- Hangs a 2.9 kg power strip in a rack's keyhole; two share the weight.
- Rack side: a keyhole made for a 13 mm head and a 7 mm neck, in sheet up to 2 mm thick.
- Strip side: a flat steel back with a tapped M4 hole, thread 2.4 mm long, square to the surface.
- The peg drops into the keyhole's slot and is lifted out again by hand, without tools.
- Worst load: the full 28 N of weight on one peg, with a forward pull of 60 N when a plug is drawn out.
- Dry indoor air, 5 to 45 °C.
- 20,000 a year.

Head and neck follow the keyhole: 13 and 7 mm. The neck is 2.5 mm long, so 2 mm sheet slides behind the head with 0.5 mm to spare.

The peg is cold headed from C10C steel, pierced and zinc plated, which suits a small round part in these numbers. Radii of 0.4 mm at the head's edges and under the head spare the tools and ease the peg into the slot.

A countersunk M4 x 8 screw goes through a 4.3 mm hole. The head is 3 mm thick because the 9 mm countersink is 2.35 mm deep. It ends above the neck, whose wall stays 1.35 mm thick, and the screw lies flush. With the peg 5.5 mm high, 2.5 mm of screw is left to fill the thread.

The screw carries the 60 N pull: over an M4 thread's 8.8 mm² that is only 7 MPa.

CAD program (CadQuery, mm):

```python
"""Peg. Button for the rack's keyholes."""

import cadquery as cq

PEG_HEAD, PEG_NECK, PEG_RIM, PEG_H, PEG_HOLE, PEG_SINK, PEG_R = 13, 7, 3, 5.5, 4.3, 9, 0.4

peg = (
    cq.Workplane("XZ")
    .polyline([
        (PEG_HOLE / 2, 0),
        (PEG_NECK / 2, 0),
        (PEG_NECK / 2, PEG_H - PEG_RIM),
        (PEG_HEAD / 2, PEG_H - PEG_RIM),
        (PEG_HEAD / 2, PEG_H),
        (PEG_SINK / 2, PEG_H),
        (PEG_HOLE / 2, PEG_H - (PEG_SINK - PEG_HOLE) / 2),
    ])
    .close()
    .revolve(360, (0, 0, 0), (0, 1, 0))
    .edges("%CIRCLE")
    .filter(lambda e: abs(e.radius() - PEG_HEAD / 2) < 1e-4 or abs(e.Center().z - (PEG_H - PEG_RIM)) < 1e-4)
    .fillet(PEG_R)
)

result = peg
```
